A drain valve hangs on a short pipe in front of a bath tank, where people reach in to service the pump. If it is knocked, the pipe must not break, as 30 litres of acid at up to 70 °C stand behind it. We want a support under the valve.

Datum is the valve's axis, which is level and runs front to back. The body is a cylinder, 48 mm across and 40 mm long, with its middle 83 mm ahead of the tank. The pipe is PP, 20 mm outside with 2 mm walls. The PP floor lies 58 mm below the axis. It is a leak tray, so nothing may pierce it. The nearest wall is 73 mm to one side.

The valve is lowered in ahead of its place, then pushed back onto the pipe's union. Its lever turns on top. Allow for a knock of 100 N, sideways or downward. Two go into each bench, 24 a year.

Left alone, the pipe would take the knock at its root: 100 N x 83 mm / 464 mm³ = 18 MPa, too much for PP at 70 °C. A cradle under the valve's body leads the force into the floor instead.

It is routed from 20 mm PP sheet, which stands a leak of acid and can be welded to the tray, so no screw pierces it.

- **Cradle.** The bore is 49 mm for a body of 48 mm. That half millimetre all round lets the valve line up with its union, yet stops it soon after a knock.
- **Open top.** The sides end 6 mm below the axis. The valve can be lowered in and slid back, and its lever stays free, while the horns still catch it sideways.
- **Foot.** 80 mm wide, it gives a long weld against tipping: 100 N x 52 mm / 21,300 mm³ = 0.24 MPa. It also leaves 33 mm to the nearest wall.

The model, in build123d:

```python
"""Valve saddle. Takes a knock on the drain valve off the tank's stub.

The origin is the middle of the valve's body; z runs forward along its axis, and y is up.
"""

from build123d import *

WALL = 12
SILL_H = 60
SILL_Z = 40
FRAME_TOP = SILL_Z + SILL_H
FLOOR = FRAME_TOP + WALL
TANK_T = 10
RUNNER = 40
TANK_Z = FLOOR + RUNNER
PIPE_D = 20
PIPE_WALL = 2
VALVE_D = 48
SADDLE_W = 80
SADDLE_T = 20
OUTLET_Z = TANK_Z + TANK_T + PIPE_D / 2 - PIPE_WALL


def within(frames, *places):
    """The same places in each of the frames."""
    return [frame * place for frame in frames for place in places]


CUT = Mode.SUBTRACT


def span(size):
    return (-size / 2, size / 2)


def block(x, y, z, mode=Mode.ADD):
    """A box between the limits in x, y and z."""
    with Locations((x[0], y[0], z[0])):
        Box(x[1] - x[0], y[1] - y[0], z[1] - z[0], align=Align.MIN, mode=mode)


def boss(d, z0, z1, places=(Location(),), mode=Mode.ADD):
    """A cylinder from z0 to z1 along the axis of each place."""
    with Locations(*within(places, Pos(0, 0, (z0 + z1) / 2))):
        Cylinder(d / 2, z1 - z0, mode=mode)


def bore(d, z0, z1, places=(Location(),)):
    boss(d, z0, z1, places, CUT)


with BuildPart() as saddle:
    block(span(SADDLE_W), (FLOOR - OUTLET_Z, -VALVE_D / 8), (0, SADDLE_T))
    bore(VALVE_D + 1, 0, SADDLE_T)

result = saddle.part
```
